- Moving pin in a pressure cooker's lid. Down, it vents the pot; up, it seals and blocks a sliding cover that locks the lid.
- Datum: lid's outer skin; heights along the pin's axis, which leans 26.5° from upright.
- Guide: 8.2 mm bore from −8.2 to +6.5, flat at both ends.
- Seal: silicone washer, 14 mm across, 2 thick, 5.4 bore, which closes on the guide's lower end.
- Cover: while it holds the pin down, its underside is at +10.7 on the near side. When it frees the pin, a 9.6 mm hole stands over it; the cover's wall ends at +14 on the side that pushes.
- Push: 220 N sideways on the raised pin.
- Held down, it passes 0.8 g/s of steam at under 5 kPa. Free, it rises on 0.4 g/s, and drops when the pressure has gone.
- 200,000 a year.

Light enough to rise on a little steam and strong enough for 220 N: that points to a hollow aluminium pin, turned from 6061-T6 bar. The stem is 8 mm with a 6.5 mm bore. Pushed at +13, 6.5 mm above its guide, it sees 220 × 6.5 / 28.4 = 50 MPa, far below yield.

Steam enters through a 3.7 mm cross hole just under the guide and leaves through the bore. The two ports have 21.5 mm², which costs about 3 kPa at 0.8 g/s. Larger ports would lower that, but would leave less pressure to lift the pin.

A 9 mm head, 3.5 mm high, hangs on the guide, with its top at +10, under the cover. The washer sits in a 6 mm groove near the foot. It closes after 5.5 mm of rise, with the head at +15.5, past the cover's pushing side. With its washer the pin weighs about 2 g, so it drops at about 0.4 kPa, friction aside.

CAD program (FreeCAD, mm):

```python
"""Float."""

import FreeCAD as App
import Part
from FreeCAD import Vector

sheet = 3
cord = 1.5
spigot_h = 0.8 * cord
housing_h = 6.5
housing_flange = 4
float_d, float_head_d, float_head_h, float_bore, float_port, float_lift = 8, 9, 3.5, 6.5, 3.7, 5.5
seal_t = 2
seal_groove_d = 6
float_foot = 1.5
housing_bottom, float_top = -sheet - spigot_h - housing_flange, housing_h + float_head_h
port_z, seal_z = housing_bottom - float_lift / 2, housing_bottom - float_lift - seal_t


def turned(*points):
    """A solid about Z from an outline of (radius, height)."""
    outline = [Vector(x, 0, z) for x, z in points]
    face = Part.Face(Part.makePolygon(outline + outline[:1]))
    return face.revolve(Vector(0, 0, 0), Vector(0, 0, 1), 360)


r, head, groove, top, foot = float_d / 2, float_head_d / 2, seal_groove_d / 2, float_top, seal_z - float_foot
pin = turned((0, foot), (r - 0.7, foot), (r, foot + 0.7), (r, seal_z), (groove, seal_z), (groove, seal_z + seal_t), (r, seal_z + seal_t),
             (r, housing_h), (head, housing_h), (head, top - 0.3), (head - 0.3, top), (0, top))
bore = Part.makeCylinder(float_bore / 2, top - port_z, Vector(0, 0, port_z))
port = Part.makeCylinder(float_port / 2, 2 * float_d, Vector(0, -float_d, port_z), Vector(0, 1, 0))

result = pin.cut(bore).cut(port).removeSplitter()
Part.show(result)
```
